Petrol leaves a pump for the injector rail through this part, which also houses the delivery valve's moving pieces. Pressure is 110 bar.

Zero is the outer face of the valve seat's flange; positive is outward.
- Pump body: M14x1.5 internal thread from 1 to 20.5, where the boss ends.
- Valve seat: 12 mm flange, with a 9.02 mm plug from 0 to 3. The part presses on the flange with 10.7 kN and seals there, metal on metal.
- Ball guide: 8.95 mm skirt, its end at 16.2 when shut. It must stop after 1 mm of lift.
- Spring: 6 mm diameter, from 12.2 to a seat at 21.2.
- Rail pipe: M14x1.5 union with 60° cone.
- Another fitting, 19 mm across its corners, stands 23.5 mm away; a socket must pass.
- 300,000 a year.

The clamp load must go into the seat and nowhere else. The hexagon therefore sits 5 mm clear of the boss, and a 12 mm nose does the pressing. Inside its chamfer the nose has 41 mm², so 10.7 kN makes about 260 MPa. That calls for strong steel: 420 stainless hardened to 34 HRC. The thread engages over 17 mm.

A 9 mm bore guides the skirt and ends in a shoulder at 17.2 mm, the stop for 1 mm of lift. A 6.5 mm pocket holds the spring, and a 4 mm way leads on to the cone. At 110 bar the nose wall sees a hoop stress of 11 × (36 + 20.25) / (36 - 20.25) = 39 MPa.

A 17 mm hexagon keeps the socket small enough to pass the neighbour. The blank is headed, turned, hardened and ground. A relief behind the union thread gives the tool room to run out.

CAD program (CadQuery, mm):

```python
"""Outlet fitting. Its outer end is an M14x1.5 union with a 60 degree cone, after ISO 2974."""

from math import cos, radians, sqrt, tan
import cadquery as cq

EDGE = 0.3
DELIVERY_Y = 16
OUTLET_THREAD = 14
BALL_D, BALL_LIFT, CONE_D = 5, 1, 4.6
DELIVERY_FLANGE, DELIVERY_SEAT_L, NIPPLE_D = 2.5, 5.5, 12
GUIDE_D = 9
GUIDE_L = 12
SPRING_POCKET_D = 6.5
SPRING_POCKET_L = 4
FITTING_HEX, FITTING_CORNERS, OUTLET_HEX_Z, OUTLET_HEX_L, OUTLET_L = 17, 19, 25.5, 7, 44.5
OUTLET_WAY, OUTLET_CONE_D, OUTLET_THREADS = 4, 8.5, [(3.5, 23), (35.5, OUTLET_L)]
BALL_Y = DELIVERY_Y + DELIVERY_SEAT_L - CONE_D / 2 + BALL_D / sqrt(2)
OUTLET_Y = DELIVERY_Y + DELIVERY_FLANGE
GUIDE_STOP_Z = BALL_Y + GUIDE_L + BALL_LIFT - OUTLET_Y
HEX_CHAMFER, THREAD_CHAMFER = 0.8, 1

(start, _), (union, _) = OUTLET_THREADS
top, relief, floor = OUTLET_HEX_Z + OUTLET_HEX_L, OUTLET_THREAD - 2.4, GUIDE_STOP_Z + SPRING_POCKET_L
cone = OUTLET_L - (OUTLET_CONE_D - OUTLET_WAY) / 2 / tan(radians(30))

# The half section, as (radius, z)
profile = [
    (GUIDE_D / 2 + EDGE, 0),
    (NIPPLE_D / 2, 0),
    (NIPPLE_D / 2, start - 0.5),
    (OUTLET_THREAD / 2, start + 0.5),
    (OUTLET_THREAD / 2, OUTLET_HEX_Z),
    (FITTING_CORNERS / 2 - HEX_CHAMFER, OUTLET_HEX_Z),
    (FITTING_CORNERS / 2, OUTLET_HEX_Z + HEX_CHAMFER),
    (FITTING_CORNERS / 2, top - HEX_CHAMFER),
    (FITTING_CORNERS / 2 - HEX_CHAMFER, top),
    (relief / 2, top),
    (relief / 2, union),
    (OUTLET_THREAD / 2, union),
    (OUTLET_THREAD / 2, OUTLET_L - THREAD_CHAMFER),
    (OUTLET_THREAD / 2 - THREAD_CHAMFER, OUTLET_L),
    (OUTLET_CONE_D / 2, OUTLET_L),
    (OUTLET_WAY / 2, cone),
    (OUTLET_WAY / 2, floor),
    (SPRING_POCKET_D / 2, floor),
    (SPRING_POCKET_D / 2, GUIDE_STOP_Z),
    (GUIDE_D / 2, GUIDE_STOP_Z),
    (GUIDE_D / 2, EDGE),
]

hexagon = cq.Workplane("XY").polygon(6, FITTING_HEX / cos(radians(30))).extrude(OUTLET_L)

result = (
    cq.Workplane("XZ")
    .polyline(profile)
    .close()
    .revolve(360, (0, 0, 0), (0, 1, 0))
    .intersect(hexagon)
)
```
